The slit steel jaw that grips an indicator is closed by this thumb screw, without tools. From the outer face of the near cheek, a 5.5 mm clearance hole runs to the slit at 7.2 mm; the far cheek begins at 7.8 mm, is threaded M5 x 0.8 and ends at 15 mm, where at most 1 mm may stick out. Around the hole the near face is flat for only 11 mm of height, between chamfered edges. Fingers tighten it to about 0.35 N m, many times a shift, with coolant on them. The stand is made 4,000 times a year, with one such screw each.

The screw pulls the far cheek toward its own shoulder. It is turned in one piece from free-cutting steel 11SMnPb30, then threaded, knurled and blackened.

The shoulder is a collar 11 mm across, which uses the whole flat without riding on the chamfers. It is 2.5 mm long and holds the head off the jaw, so that fingers can get round it. The head is 18 mm across and 6.5 mm thick at its knurled rim, with a slightly domed end; 0.35 N m then takes 39 N at the rim.

The shank is 15 mm long and ends flush with the far cheek while the jaw is open; the closing slit brings out 0.6 mm at most. Over 6 mm of full thread is engaged. A 3.9 mm relief under the shoulder ends the thread. At roughly 300 N of pull it sees 300 / 11.9 = 25 MPa. The tip is chamfered to 3.8 mm, to find the far thread across the slit.

The part in CadQuery (millimetres):

```python
"""Pinch screw."""

import math

import cadquery as cq

THUMB_D, THUMB_THREAD = 18, 5
PINCH_L = 15
PINCH_COLLAR = 2.5
PINCH_HEAD = 6.5

length = PINCH_L
collar_d = 11
collar = PINCH_COLLAR
head = PINCH_HEAD
tip_d = 3.8
groove_d = THUMB_THREAD - 1.1
groove_w = 1.5

top = collar + head

# Domed top, 1 mm high, level at the axis
dome_edge = THUMB_D / 2 - 0.5
dome_r = (dome_edge**2 + 1) / 2
dome_mid = (dome_edge / 2, top + 1 - dome_r + math.sqrt(dome_r**2 - (dome_edge / 2) ** 2))

screw = (
    cq.Workplane("XZ")
    .polyline([
        (0, top + 1),
        (0, -length),
        (tip_d / 2, -length),
        (THUMB_THREAD / 2, (THUMB_THREAD - tip_d) / 2 - length),
        (THUMB_THREAD / 2, -groove_w),
        (groove_d / 2, -groove_w),
        (groove_d / 2, 0),
        (collar_d / 2, 0),
        (collar_d / 2, collar),
        (THUMB_D / 2 - 0.5, collar),
        (THUMB_D / 2, collar + 0.5),
        (THUMB_D / 2, top - 0.5),
        (dome_edge, top),
    ])
    .threePointArc(dome_mid, (0, top + 1))
    .close()
    .revolve(360, (0, 0, 0), (0, 1, 0))
)

result = screw
```
